The flat underside of a small unmanned aircraft's centre wing needs a cover behind the spar, over a foam core that supports it nearly everywhere; 60 are needed a year. Measured from the leading edge on the centre line, it meets the upper skin's lip at y 75.8 mm and its trailing edge at y 257, and the end ribs' outer faces begin 403.1 mm to each side; two M4 wing screws pass at x ±30, y 193, a 4 mm dowel at x 0, y 193, and a marker light at x ±376, y 125 on each side has 2.2 mm screws on 53 x 41 mm and a 22 x 16 mm way for its plug. The cable channels in the core each have a side duct that ends above x ±207, y 89, and must breathe and drain there, in rain and sun, while a 4 g pull-up presses on the skin with about 310 Pa.

The core carries the pressure, so this skin only has to be smooth, weatherproof and light. I use 0.3 mm ASA sheet; over 806 x 180.8 mm it weighs about 47 g, and every further 0.1 mm would add 16 g. The underside is flat, so the piece is laser-cut and painted, with no forming.

The front edge stands at y 76.2, which leaves a 0.4 mm seam to the upper skin's lip. The ends stop at 403 mm, 0.1 mm short of the ribs' faces.

The holes for wing screws and dowel are all 4.5 mm, so the skin locates nothing and cannot fight the parts that do. The lights' screws get 2.6 mm holes, and their plugs a 22 x 16 mm window with 2 mm corners. Each light's outer two screws stand at x ±402.5, only 0.5 mm inside the skin's end, so their holes are notches, open toward the end rib; the light covers them. A slot of 10 x 2.5 mm under the end of each side duct lets water out and air in.

The model, in FreeCAD:

```python
"""Centre lower skin."""

import FreeCAD as App
import Part
from FreeCAD import Vector

LEFT, RIGHT = 1, -1
SIDES = {"left": LEFT, "right": RIGHT}
CENTRE_HALF, ROOT_CHORD = 408, 257
SKIN = 0.3
SPAR_ROOT = 76
SEAM = 0.4
WING_VENT, WING_VENT_Y = (10, 2.5), 89  # a slot under the end of each cable channel's side duct
SKIN_END = CENTRE_HALF - 5
DOWEL_Y = (50, 193)
BOLT_X = 30
BOLT_Y = (63, 193)
MODULE_SCREWS = (53, 41)
MODULE_POCKET = (22, 16)
INNER_MODULE = (376, 125)
THRUST_X = 207
MODULE_CORNERS = [(a * MODULE_SCREWS[0] / 2, b * MODULE_SCREWS[1] / 2) for a in (-1, 1) for b in (-1, 1)]


def drill(x, y, diameter):
    return Part.makeCylinder(diameter / 2, 2 * SKIN, Vector(x, y, -SKIN))


def module_openings(hole=2.6):
    """What a marker light needs through the skin: the way for its plug, and four screw holes."""
    length, width = MODULE_POCKET
    pocket = Part.makeBox(length, width, 2 * SKIN, Vector(-length / 2, -width / 2, -SKIN))
    pocket = pocket.makeFillet(2, [e for e in pocket.Edges if abs(e.CenterOfMass.z) < 1e-6])
    return Part.makeCompound([pocket] + [drill(x, y, hole) for x, y in MODULE_CORNERS])


def slot(length, width):
    r = width / 2
    x = length / 2 - r
    z = -SKIN
    outline = Part.Wire([
        Part.makeLine(Vector(-x, -r, z), Vector(x, -r, z)),
        Part.Arc(Vector(x, -r, z), Vector(x + r, 0, z), Vector(x, r, z)).toShape(),
        Part.makeLine(Vector(x, r, z), Vector(-x, r, z)),
        Part.Arc(Vector(-x, r, z), Vector(-x - r, 0, z), Vector(-x, -r, z)).toShape(),
    ])
    return Part.Face(outline).extrude(Vector(0, 0, 2 * SKIN))


front = SPAR_ROOT + SEAM / 2
skin = Part.makeBox(2 * SKIN_END, ROOT_CHORD - front, SKIN, Vector(-SKIN_END, front, -SKIN / 2))

openings = [drill(x, y, 4.5) for x, y in ((BOLT_X, BOLT_Y[1]), (-BOLT_X, BOLT_Y[1]), (0, DOWEL_Y[1]))]
for side in SIDES.values():
    module = module_openings()
    module.Placement = App.Placement(
        Vector(side * INNER_MODULE[0], INNER_MODULE[1], 0),
        App.Rotation(Vector(0, 0, 1), 0 if side == LEFT else 180),
    )
    openings += module.Solids
    openings.append(slot(*WING_VENT).translated(Vector(side * THRUST_X, WING_VENT_Y, 0)))

result = skin.cut(openings)
Part.show(result)
```
